Two bent tubes, one above the other, form the back of an outdoor chair, and this part closes the space between and inside them so that a foam pad can be glued on. Heights are measured from the lower tube's axis: the upper one lies at 154 mm, and each tube is 72 mm tall, a flat oval whose inner face is flat over the middle 42 mm. Their inner faces share one plan: a flat rear, two sides 514 mm apart, and corners of 125 mm radius. The sides run at least 200 mm forward of the rear face. A rider pushes back with up to 700 N. The seat pan's top lies 71 mm below the datum, and the hips need the width between the sides. Rain and mud reach everything. The yearly need is 40.

The panel has to cost the hips almost no width, so it is a 2 mm sheet that lies on the tubes' inner faces and leaves 510 mm. I laser-cut it from 5052-H32, which stands the wet, and roll it round the two corners.

Only 82 mm lie open between the tubes, but their rounded edges don't touch the sheet: it spans from flat to flat, 154 - 42 = 112 mm. With 700 N spread over the 264 mm flat, the sheet bends with 700 x 112 / 8 = 9,800 N mm on 176 mm³, or 56 MPa. 5052-H32 yields at 160 MPa or more, so it holds.

It is 223 mm tall. It begins 48 mm below the datum, 23 mm above the seat pan, and ends 15 mm under the upper tube's top, so both tubes back it. The sides run 207 mm forward of the rear face, past the corners.

Eight 4.9 mm holes take blind rivets, four to each tube: two in the rear and one in each side.

The model, in CadQuery:

```python
"""Back panel. Its heights count from 641 mm below the lower tube's axis."""

import cadquery as cq

SIDES = (-1, 1)
TUBE_W, HOOP_Y = 30, 272  # flat oval tube; 510 stay clear for the hips of a rider of 160 kg
HOOP_IN = HOOP_Y - TUBE_W / 2
HOOP_Z = 795
LOW_HOOP_Z = 641
HOOP_REAR = 247
HOOP_R = 140
PANEL_LOW = 593
PANEL_T, PANEL_END, PANEL_TOP = 2, 25, 816  # the back panel lines both hoops
RIVET_HOLE = 4.9
RIVET_X = 55
RIVET_Y = 70

PANEL_X = HOOP_REAR - TUBE_W / 2
PANEL_R = HOOP_R - TUBE_W / 2


def hoop_filling(inset):
    """A block that fills the hoops up to so far inside them."""
    return (
        cq.Workplane("XY", origin=(PANEL_END, 0, PANEL_LOW))
        .box(PANEL_X - inset - PANEL_END, 2 * (HOOP_IN - inset), PANEL_TOP - PANEL_LOW, centered=(False, True, False))
        .edges("|Z and >X")
        .fillet(PANEL_R - inset)
    )


def make_back_panel():
    panel = hoop_filling(0).cut(hoop_filling(PANEL_T))
    side_holes = (
        cq.Workplane("XZ")
        .pushPoints([(RIVET_X, z) for z in (HOOP_Z, LOW_HOOP_Z)])
        .circle(RIVET_HOLE / 2)
        .extrude(HOOP_Y, both=True)
    )
    rear_holes = (
        cq.Workplane("YZ", origin=(PANEL_X, 0, 0))
        .pushPoints([(s * RIVET_Y, z) for z in (HOOP_Z, LOW_HOOP_Z) for s in SIDES])
        .circle(RIVET_HOLE / 2)
        .extrude(2 * PANEL_T, both=True)
    )
    return panel.cut(side_holes).cut(rear_holes)


result = make_back_panel()
```
